- Passes the lifting thrust from a needle thrust bearing to a jack's drive screw, and sets the screw's end play.
- Datum: the bearing's rear face. The bearing's washer is 20.64 mm across with a 9.575 mm bore.
- The screw has a 3/8-32 thread from 1.5 mm behind the datum on.
- End play must be adjustable to 0.05 mm, then locked without bruising the thread.
- Thrust: about 1 kN.
- Its far face is the lower stop, against a 14.5 mm bronze flange, with 3.3 kN from a hard hand.
- Each millimetre of length raises the jack's lowest height by 2.7 mm.
- Keep within 21 mm diameter.
- Yearly need: 1,500.

An adjustable shoulder on a threaded screw is simplest as a threaded ring. One turn is 0.794 mm, so backing it off about 23 degrees from the bearing gives the 0.05 mm.

For locking, an M5 set screw with a brass tip presses on the thread without marking it. The 19 mm outside gives a 4.7 mm wall, nearly the length of that 5 mm screw, and backs up most of the bearing's washer.

Length is dear, at 2.7 mm of closed height per millimetre. I stop at 9.2 mm, which engages more than nine threads and leaves 2.1 mm beside the M5 hole.

It is turned from free-cutting steel, tapped and blackened. Whether the set screw keeps its grip after many hard stops has to be tested.

CAD program (FreeCAD, mm):

```python
"""Collar."""

import FreeCAD as App
import Part
from FreeCAD import Vector

BREAK = 0.3
SCREW_D = 9.525
COLLAR_D, COLLAR_T = 19, 9.2
SET_D = 5


def ring(outside, bore, length, edge=0):
    piece = Part.makeCylinder(outside / 2, length)
    if edge:
        rims = [e for e in piece.Edges if isinstance(e.Curve, Part.Circle)]
        piece = piece.makeChamfer(edge, rims)
    return piece.cut(Part.makeCylinder(bore / 2, length + 2, Vector(0, 0, -1)))


collar = ring(COLLAR_D, SCREW_D, COLLAR_T, BREAK)
set_hole = Part.makeCylinder(
    SET_D / 2, COLLAR_D, Vector(0, 0, COLLAR_T / 2), Vector(1, 0, 0)
)

result = collar.cut(set_hole)
Part.show(result)
```
